The tail boom of an unmanned helicopter folds sideways for transport. This is the fixed half of the joint. Datum: the boom's axis on the joint's face; x to port, y aft, z up, mm.

1. It ends a 38 mm tube that comes from the front and stops at y -10.
2. The moving half has a knuckle 15.9 high, centred on z 0, at x +37 and at x -37. Vertical 6 mm pins pass through both at y 0. The port one is the hinge; the other is pulled out to fold.
3. The moving half swings 155° to port.
4. A hand screw M6 comes from behind at x 0, z 37 and clamps the faces together.
5. Side load: 97 N m about z.
6. A 15 mm cable passes along the axis.
7. A whip antenna with an M5 stud 4.5 long hangs underneath.
8. Yearly need: 40.

The 97 N m act across pins 74 mm apart, so each pin sees 1.3 kN. Two knuckles 10 mm thick straddle each mating one and load the pin in double shear. Bearing pressure is 1300 / (2 x 10 x 6) = 11 MPa. The slot between them is 16 mm, for 0.1 mm of play in all.

The body is 48 mm square, so the hinge stands 13 mm outside it and the two halves can swing side by side.

The tube is bonded into a 38.1 mm bore, 45 mm deep. A 10 mm floor stops it and has a 30 mm hole for the cable. A lug 14 mm thick rises to the M6 thread. The antenna's M5 thread is in the 5 mm wall below, so its stud stays short of the tube.

Milled from 6061-T6: the body from both ends, the knuckles from below. It is anodised black.

CAD program (build123d, mm):

```python
"""Front socket."""

from build123d import *

SIDES = (1, -1)
BOND = 0.1
LEAD_IN = 0.5
SOCKET_LENGTH = 55
SOCKET_HALF = 24
SOCKET_FLOOR = 10
KNUCKLE = (37, 8)
FOLD_LUG = (14, 37)
BOOM_D = 38
UP = (0, 0, 1)


def at(point, z=UP, x=None):
    return Plane(point, x_dir=x, z_dir=z).location


def revolved(points, mode=Mode.ADD):
    """A half section (radius, z), turned about Z."""
    with BuildSketch(Plane.XZ) as section:
        Polygon(*points, align=None)
    return revolve(section.sketch, Axis.Z, mode=mode)


def sunk(points, way, section):
    tool = revolved(section, Mode.PRIVATE)
    with Locations(*[at(p, way) for p in points]):
        add(tool, mode=Mode.SUBTRACT)


def drilled(points, way, d, depth, lead=0):
    """Holes from these points, with a lead-in chamfer if they take a fit."""
    sunk(points, way, [(0, 0), *[(d / 2 + lead, 0)] * bool(lead), (d / 2, lead), (d / 2, depth), (0, depth)])


way = -1
knuckles = [(-18, -8), (8, 18)]
lug_hole = 6

(x, r), (lug, high) = KNUCKLE, FOLD_LUG
with BuildPart() as socket:
    with BuildSketch(Plane.XZ):
        RectangleRounded(2 * SOCKET_HALF, 2 * SOCKET_HALF, 2)
    extrude(amount=-way * SOCKET_LENGTH)
    with BuildSketch(Plane.XZ) as flange:
        RectangleRounded(2 * SOCKET_HALF, 2 * SOCKET_HALF, 2)
        with Locations((0, high / 2)):
            SlotCenterToCenter(high, 20, rotation=90)
        for low, top in knuckles:
            with Locations((0, (low + top) / 2)):
                Rectangle(2 * (x + r), top - low)
        fillet(flange.vertices().filter_by(lambda v: abs(max(abs(v.X), abs(v.Y)) - SOCKET_HALF) < 0.1 and min(abs(v.X), abs(v.Y)) < 19), 2.8)
    extrude(amount=-way * lug)
    for low, top in knuckles:
        with BuildSketch(Plane.XY.offset(low)):
            with GridLocations(2 * x, 1, 2, 1):
                RectangleRounded(2 * r, 2 * r, r / 2)
        extrude(amount=top - low)
    drilled([(0, way * SOCKET_LENGTH, 0)], (0, -way, 0), BOOM_D + BOND, SOCKET_LENGTH - SOCKET_FLOOR, LEAD_IN)
    drilled([(0, 0, 0)], (0, way, 0), 30, SOCKET_FLOOR)
    drilled([(s * x, 0, -SOCKET_HALF) for s in SIDES], UP, 6.1, 2 * SOCKET_HALF)
    drilled([(0, 0, high)], (0, way, 0), lug_hole, lug)
    if way < 0:
        drilled([(0, 8 - SOCKET_LENGTH, -SOCKET_HALF)], UP, 5, 8)  # whip antenna

result = socket.part
```
